- Holds a cable clamp outside the hollow lower arm of a welding robot, where the harness enters the arm.
- Datum: shoulder axis; x rearward, y outward from the arm, z along the arm.
- Arm face: y −48, with two M5 threads at x 72, z 270 and 288. The cable slot beside them, with its rubber lip, reaches to x 57; the arm's rear edge is at about x 94.
- Clamp: hangs below a flat seat at z 244. Two M5 from above, at x 39.8, y 45.0 and at x 59.7, y 28.3; body 58 × 20, middle of the harness 26 below the seat.
- Pull of the harness: 40 N in any direction, reversing with each arm movement.
- 300 a year; spatter and dust.

The fixing face and the clamp's seat are square to each other, so one bend in a laser-cut strip joins them. It is 4.76 mm S235, tumbled and powder coated.

The foot has to fit between the slot's lip at x 57 and the arm's edge at x 94. It is 30 mm wide, from x 60 to 90. From there the shelf runs outward and widens toward the clamp, with slanting edges, so that both skewed clamp screws have metal round them.

The weakest section is in the foot at its lower screw, where the hole leaves 24.5 mm of width. The harness passes 97 mm from it: 40 N × 97 mm over a section modulus of 92 mm³ gives 42 MPa, low enough for a load that reverses all day. The inside bend radius is 7 mm, well over the thickness, so the sheet doesn't crack there. Four Ø5.5 holes take the M5 screws.

CAD program (CadQuery, mm):

```python
"""Clamp bracket, drawn with its foot flat: x runs down the arm from the clamp's seat (z 244 of the brief), y forward from the shoulder axis, z outward from the arm's face."""

from math import cos, radians, sin
import cadquery as cq

CLEAR = {3: 3.4, 4: 4.5, 5: 5.5, 6: 6.6, 8: 9, 10: 11, 12: 13.5, 16: 17.5}
PLATE_5 = 4.76


def polar(r, angle, x=0, y=0):
    return x + r * cos(radians(angle)), y + r * sin(radians(angle))


def grid(us, vs):
    return [(u, v) for u in us for v in vs]


ARM_INNER = -48
ARM_LANE = 24
TRUNK_CLAMP_AXIS = 26
TRUNK_CLAMP_SPOTS = [(-13, 0), (13, 0)]
ARM_CLAMP_YAW = 40
ARM_CLAMP_OUT = 40
ARM_EXIT = (ARM_LANE, 6, 218)
CLAMP_BRACKET_SPOTS = grid((72,), (270, 288))

ARM_CLAMP_AT = (*polar(ARM_CLAMP_OUT, 90 - ARM_CLAMP_YAW, *ARM_EXIT[:2]), ARM_EXIT[2] + TRUNK_CLAMP_AXIS)

radius = 7
thickness = PLATE_5
outer = radius + thickness
start = -outer
shelf = -ARM_INNER

# Its foot lies behind the slot, and its shelf reaches out over the trunk.
foot = [(ARM_CLAMP_AT[2] - z, -x) for x, z in CLAMP_BRACKET_SPOTS]
clamp = [polar(u, 180 - ARM_CLAMP_YAW, *ARM_CLAMP_AT[:2]) for u, v in TRUNK_CLAMP_SPOTS]
clamp = [(-x, shelf + y) for x, y in clamp]

# foot and bend
strip = (
    cq.Workplane("XZ", origin=(0, -60, 0))
    .moveTo(-54, 0)
    .lineTo(start, 0)
    .threePointArc(polar(outer, -45, start, outer), (0, outer))
    .lineTo(-thickness, outer)
    .threePointArc(polar(radius, -45, start, outer), (start, thickness))
    .lineTo(-54, thickness)
    .close()
    .extrude(30)
    .edges("|Z and <X")
    .fillet(5)
)

# flange
flange = (
    cq.Workplane("YZ", origin=(-thickness, 0, 0))
    .polyline([
        (-90, outer),
        (-90, shelf + 30),
        (-36, shelf + 68),
        (-18, shelf + 45),
        (-60, shelf - 24),
        (-60, outer),
    ])
    .close()
    .extrude(thickness)
)
for y, z, r in [(-90, shelf + 30, 10), (-36, shelf + 68, 8), (-18, shelf + 45, 8), (-60, shelf - 24, 10)]:
    flange = flange.edges("|X").edges(cq.selectors.NearestToPointSelector((-thickness / 2, y, z))).fillet(r)

# screw holes
foot_holes = cq.Workplane("XY").pushPoints(foot).circle(CLEAR[5] / 2).extrude(thickness)
clamp_holes = cq.Workplane("YZ").pushPoints(clamp).circle(CLEAR[5] / 2).extrude(-thickness)

result = strip.union(flange).cut(foot_holes).cut(clamp_holes)
```
